This is the middle section of a small servo's housing, 500,000 a year, between a base cover at z = 5.3 mm and a top cover at z = 16.0, both 23.0 x 12.4 outside, clamped by four 1.0 mm screws on a 20.2 x 9.6 pattern; the base has lips 16 long, 0.45 thick and 0.5 high on its long sides, and the top is open 20.8 x 10.2 inside, less screw bosses of radius 1.1. On the centreline it holds a motor at x = 6.2 (9.9 across, flats 8.0 apart facing along x, boss 4.0) and a potentiometer at x = -5.4 (9.5 across, bush 2.0 reaching z = 17.1, rim slot 1.2 x 0.5 at -y), both with top faces at z = 14.9, and a 1.2 mm axle at x = 0.6 from z = 13.6. Above run a gear on the axle (radius 4.81, underside 16.2) and one over the potentiometer (hub radius 1.8, underside 17.3) that pushes down with 50 N; below, a 9.0 x 0.8 board rises 13 degrees towards +x through (-3.55, 6.75).

One moulding has to hold three shaft lines in step, so a single deck from z = 14.9 to 16.0 locates the potentiometer's bush, the axle and the motor's boss. ABS, injection moulded and cored from below, lets motor and potentiometer be pushed up against that deck.

Walls are 1.1 mm. Crush ribs standing 0.1 mm proud grip both bought parts, and a key in the rim slot clocks the potentiometer. The axle is pressed into a blind boss.

The 50 N push lands on a ring that ends at z = 17.25, 0.15 above the bush, so the potentiometer takes none of it. The ring is open over 110 degrees where the axle's gear passes. On the hub it bears on about 4.8 square mm, or 10 MPa.

A 1.0 mm lip enters the top cover, with eight small crush ribs to centre it. Rebates take the base's lips, and stepped ribs hold the board's edges down and sideways.

The part in build123d (millimetres):

```python
"""Middle case. Origin: on the base's underside, like the other case parts'."""

from typing import NamedTuple
from build123d import *

LENGTH, WIDTH, CORNER_R = 23.0, 12.4, 0.6
WALL = 1.1
DRAFT, EDGE_R = 0.6, 0.3
BASE_SEAM = 5.3
TOP_SEAM = 16.0
DECK_Z = TOP_SEAM - WALL
FIT, LEAD_IN = 0.1, 0.2  # play a side between case parts, and the chamfer at mouths
LIP_HEIGHT, LIP_LENGTH = 0.5, 16.0
DECK_LIP, DECK_LIP_HEIGHT, DECK_LIP_GAP = 0.7, 1.0, 6.4
LIP_RIB_PITCH, LIP_CRUSH = (14.0, 4.4), 0.05  # the ribs that centre the top cover: along its sides and across its ends
RIB, BOSS_BLEND = 1.1, 0.8
SCREW_PITCH = (20.2, 9.6)
BOSS_R = 1.1
CLEARANCE_D = 1.1
THINNING = 0.05
ROOT_CLEARANCE = 0.2
FINE_THINNING, FINE_CLEARANCE = 0.15, 0.3  # the first mesh's wheel and roots, which leave room for the motor's seat to stray


class Teeth(NamedTuple):
    module: float
    count: int
    shift: float
    tip_r: float
    root_r: float
    thinning: float = THINNING


def mesh(module, pinion, wheel, shift, pinion_d, wheel_d, wheel_thinning=THINNING, clearance=ROOT_CLEARANCE):
    """A pinion and its wheel, with their tip diameters. Their shifts cancel, so the centres stay standard."""
    reach = module * ((pinion + wheel) / 2 - clearance)
    return Teeth(module, pinion, shift, pinion_d / 2, reach - wheel_d / 2), Teeth(module, wheel, -shift, wheel_d / 2, reach - pinion_d / 2, wheel_thinning)


def centres(stage):
    return stage[0].module * (stage[0].count + stage[1].count) / 2


STAGE_1 = mesh(0.2, 9, 47, 0.6, 2.38, 9.62, FINE_THINNING, FINE_CLEARANCE)  # contact ratio 1.40, and 1.16 with the centres 0.05 wide
STAGE_4 = mesh(0.4, 7, 23, 0.5, 3.88, 9.56)  # contact ratio 1.20, and 1.03 with the centres 0.07 wide
OUTPUT_X = -5.4
AXLE_X = OUTPUT_X + centres(STAGE_4)
MOTOR_X = AXLE_X + centres(STAGE_1)
SEAT_PLAY = 0.04
FLOAT, WHEEL_GAP, TIP_ROOM = 0.05, 0.2, 0.2  # at each of a stack's three thrust faces, between wheels, and to the wall
GEAR_1_FACE = 0.9
GEAR_1_Z = TOP_SEAM + WHEEL_GAP
GEAR_2_Z = GEAR_1_Z + GEAR_1_FACE + WHEEL_GAP
AXLE_D = 1.2
AXLE_Z = 13.6
AXLE_BOSS_D, AXLE_PRESS = 2.4, 0.02  # it is pressed into the deck, and its top into a socket in the cover
THRUST_R, THRUST_GAP = 2.2, 110  # the deck's boss under gear 2, open by this angle where gear 1 passes
MOTOR_D = 9.9
MOTOR_FLATS = 8.0
MOTOR_BOSS_D = 4.0
PARTITION_Z = 10.0
GRIP, CRUSH = 3.0, 0.1  # the ribs that seat motor and potentiometer: their length, and what each crest gives
POT_D = 9.5
POT_BUSH_D = 2.0
POT_SLOT, POT_SLOT_DEPTH = 1.2, 0.5
POT_RIBS = (90, 180, 255, 285)
BOARD_LENGTH = 11.2
BOARD_WIDTH = 9.0
BOARD_THICK = 0.8
BOARD_X, BOARD_Z, BOARD_TILT = -3.55, 6.75, 13
BOARD_AT = Location((BOARD_X, 0, BOARD_Z), (0, -BOARD_TILT, 0))
LEDGE_XS, LEDGE = (-8.8, -0.6), 0.55  # the ribs that trap its long edges
UP = (Align.CENTER, Align.CENTER, Align.MIN)
DOWN = (Align.CENTER, Align.CENTER, Align.MAX)


def level(z):
    return Plane.XY.offset(z)


def screw_places():
    return GridLocations(*SCREW_PITCH, 2, 2)


def outline(inset=0.0):
    """The case in plan at a seam."""
    with BuildSketch(mode=Mode.PRIVATE) as plan:
        RectangleRounded(LENGTH - 2 * inset, WIDTH - 2 * inset, max(CORNER_R - inset, 0.2))
    return plan.sketch


def room(inset=0.0):
    """The room inside the walls and the four screw bosses."""
    with BuildSketch(mode=Mode.PRIVATE) as plan:
        Rectangle(LENGTH - 2 * (WALL + inset), WIDTH - 2 * (WALL + inset))
        with screw_places():
            Circle(BOSS_R + inset, mode=Mode.SUBTRACT)
        fillet(plan.vertices(), BOSS_BLEND)
    return plan.sketch


def drafted(plan, z_from, z_to, edge_r=0.0):
    """A plan extruded from z_from to z_to, narrowing by the mould's draft, its far edge rounded."""
    with BuildPart(mode=Mode.PRIVATE) as prism:
        with BuildSketch(level(z_from)):
            add(plan)
        extrude(amount=z_to - z_from)
        draft(prism.faces().filter_by(lambda f: abs(f.normal_at().Z) < 0.1), level(z_from), DRAFT if z_to > z_from else -DRAFT)
        if edge_r:
            fillet(prism.edges().group_by(Axis.Z)[-1 if z_to > z_from else 0], edge_r)
    return prism.part


def sector(inner, outer, start, end):
    with BuildSketch(mode=Mode.PRIVATE) as plan:
        with BuildLine():
            near = CenterArc((0, 0), inner, start, end - start)
            far = CenterArc((0, 0), outer, start, end - start)
            Line(near @ 0, far @ 0)
            Line(near @ 1, far @ 1)
        make_face()
    return plan.sketch


def lead_in(d, at, way=1):
    """The chamfer at a hole's mouth, as a cone to take away. way: 1 if the hole runs up from there."""
    with BuildPart(mode=Mode.PRIVATE) as cone:
        with Locations(Plane(at, z_dir=(0, 0, way))):
            Cone(d / 2 + LEAD_IN, d / 2 - LEAD_IN / 2, 1.5 * LEAD_IN, align=UP)
    return cone.part


def crush_rib(length=GRIP, crush=CRUSH):
    """A sharp rib that hangs from z = 0, ramped at its end. Its crest stands past x = 0, the face that it grips."""
    with BuildPart(mode=Mode.PRIVATE) as rib:
        with BuildSketch():
            Polygon((-crush, 0), (0.6, -0.4), (0.6, 0.4), align=None)
        extrude(amount=-length)
        with BuildSketch(Plane.XZ):
            Polygon((-crush, -length), (0.4, -length), (-crush, 8 * crush - length), align=None)
        extrude(amount=1, both=True, mode=Mode.SUBTRACT)
    return rib.part


def ledges(z_from, z_to):
    """Four drafted ribs from the side walls to just inside the board's edges."""
    y_in, y_out = BOARD_WIDTH / 2 - LEDGE, WIDTH / 2 - 0.75 * WALL
    with BuildSketch(mode=Mode.PRIVATE) as plan:
        Rectangle(RIB + 0.15, y_out - y_in)
    rib = drafted(plan.sketch, z_from, z_to)
    with BuildPart(mode=Mode.PRIVATE) as ribs:
        with Locations(*[(x, side * (y_in + y_out) / 2) for x in LEDGE_XS for side in (-1, 1)]):
            add(rib)
    return ribs.part


with BuildPart() as case:
    add(drafted(outline(), BASE_SEAM, TOP_SEAM))
    add(drafted(room(), BASE_SEAM, DECK_Z, EDGE_R), mode=Mode.SUBTRACT)
    # Rebates for the base's lips
    with BuildSketch(level(BASE_SEAM)):
        Rectangle(LIP_LENGTH + 2 * FIT, WIDTH - WALL)
    extrude(amount=LIP_HEIGHT + 2 * FIT, mode=Mode.SUBTRACT)
    # The partition between motor and potentiometer, and the axle's boss
    with BuildSketch(mode=Mode.PRIVATE) as partition:
        with Locations((MOTOR_X - MOTOR_FLATS / 2 - 0.15 - WALL / 2, 0)):
            Rectangle(WALL + 0.1, WIDTH - WALL)
    add(drafted(partition.sketch, DECK_Z, PARTITION_Z))
    with Locations((AXLE_X, 0, AXLE_Z - RIB)):
        Cylinder(AXLE_BOSS_D / 2, DECK_Z - AXLE_Z + RIB, align=UP)
    with Locations((AXLE_X, 0, TOP_SEAM)):
        Cylinder(AXLE_BOSS_D / 2, GEAR_1_Z - FLOAT - TOP_SEAM, align=UP)
    # Crush ribs grip the motor on its flats and its round sides
    with Locations((MOTOR_X, 0, DECK_Z)):
        with PolarLocations(MOTOR_D / 2, 2, start_angle=90):
            add(crush_rib())
        with GridLocations(0, MOTOR_FLATS / 2, 1, 2), PolarLocations(MOTOR_FLATS / 2, 2):
            add(crush_rib())
    # Four ribs grip the potentiometer, and a key in its slot clocks it
    with Locations(*[Pos(OUTPUT_X, 0, DECK_Z) * Rot(Z=angle) * Pos(POT_D / 2, 0) for angle in POT_RIBS]):
        add(crush_rib())
    with Locations((OUTPUT_X, -POT_D / 2, DECK_Z)):
        Box(POT_SLOT - 2 * FIT, 2 * (POT_SLOT_DEPTH - FIT), GRIP, align=DOWN)
    # A boss on a thicker part of the deck carries gear 2, so a push on the output spares the potentiometer
    with BuildSketch(level(TOP_SEAM)):
        add(room(FIT + DECK_LIP / 2))
        with Locations((AXLE_X, 0)):
            Circle(STAGE_1[1].tip_r + TIP_ROOM, mode=Mode.SUBTRACT)
        with Locations((AXLE_X - DECK_LIP_GAP / 2, 0)):
            Rectangle(LENGTH, WIDTH, align=(Align.MIN, Align.CENTER), mode=Mode.SUBTRACT)
        with Locations((OUTPUT_X, 0)):
            Rectangle(THRUST_R, 0.75 * POT_BUSH_D, align=(Align.MIN, Align.CENTER), mode=Mode.SUBTRACT)
    extrude(amount=LIP_HEIGHT)
    with BuildSketch(level(TOP_SEAM)):
        with Locations((OUTPUT_X, 0)):
            add(sector(POT_BUSH_D / 2, THRUST_R, THRUST_GAP / 2, 360 - THRUST_GAP / 2))
    extrude(amount=GEAR_2_Z - FLOAT - TOP_SEAM)
    # Ribs over the board's edges, stepped to hold it sideways
    with BuildPart():
        add(ledges(DECK_Z, BASE_SEAM))
        split(bisect_by=Plane(BOARD_AT).offset(BOARD_THICK / 4), keep=Keep.TOP)
        with BuildSketch(Plane(BOARD_AT)):
            Rectangle(2 * BOARD_LENGTH, BOARD_WIDTH + 2 * FIT)
        extrude(amount=BOARD_THICK + FIT, mode=Mode.SUBTRACT)
    # A lip on the deck enters the top cover; gear 1 runs in its gap
    with BuildSketch(level(TOP_SEAM)):
        add(room(FIT))
        add(room(FIT + DECK_LIP), mode=Mode.SUBTRACT)
        with Locations((AXLE_X, 0)):
            Rectangle(DECK_LIP_GAP, WIDTH, mode=Mode.SUBTRACT)
    extrude(amount=DECK_LIP_HEIGHT)
    # Eight crush ribs on the lip centre the cover, so that the output's bore stands over the potentiometer's bush
    lip_rib = Pos(0, 0, TOP_SEAM) * Rot(Y=180) * crush_rib(DECK_LIP_HEIGHT, LIP_CRUSH)
    with GridLocations(LIP_RIB_PITCH[0], 0, 2, 1), PolarLocations(WIDTH / 2 - WALL, 2, start_angle=90):
        add(lip_rib)
    with GridLocations(0, LIP_RIB_PITCH[1], 1, 2), PolarLocations(LENGTH / 2 - WALL, 2):
        add(lip_rib)
    # The deck locates the potentiometer's bush, the motor's boss and the axle
    for x, d in ((OUTPUT_X, POT_BUSH_D + SEAT_PLAY), (MOTOR_X, MOTOR_BOSS_D + SEAT_PLAY)):
        with Locations((x, 0, DECK_Z)):
            Cylinder(d / 2, GEAR_2_Z - DECK_Z, align=UP, mode=Mode.SUBTRACT)
        add(lead_in(d, (x, 0, DECK_Z)), mode=Mode.SUBTRACT)
    with Locations((AXLE_X, 0, AXLE_Z)):
        Cylinder((AXLE_D - AXLE_PRESS) / 2, GEAR_1_Z - AXLE_Z, align=UP, mode=Mode.SUBTRACT)
    add(lead_in(AXLE_D - AXLE_PRESS, (AXLE_X, 0, GEAR_1_Z - FLOAT), -1), mode=Mode.SUBTRACT)
    with Locations((0, 0, BASE_SEAM)):
        with screw_places():
            Cone(CLEARANCE_D / 2 + 0.1, CLEARANCE_D / 2, TOP_SEAM - BASE_SEAM, align=UP, mode=Mode.SUBTRACT)

result = case.part
```
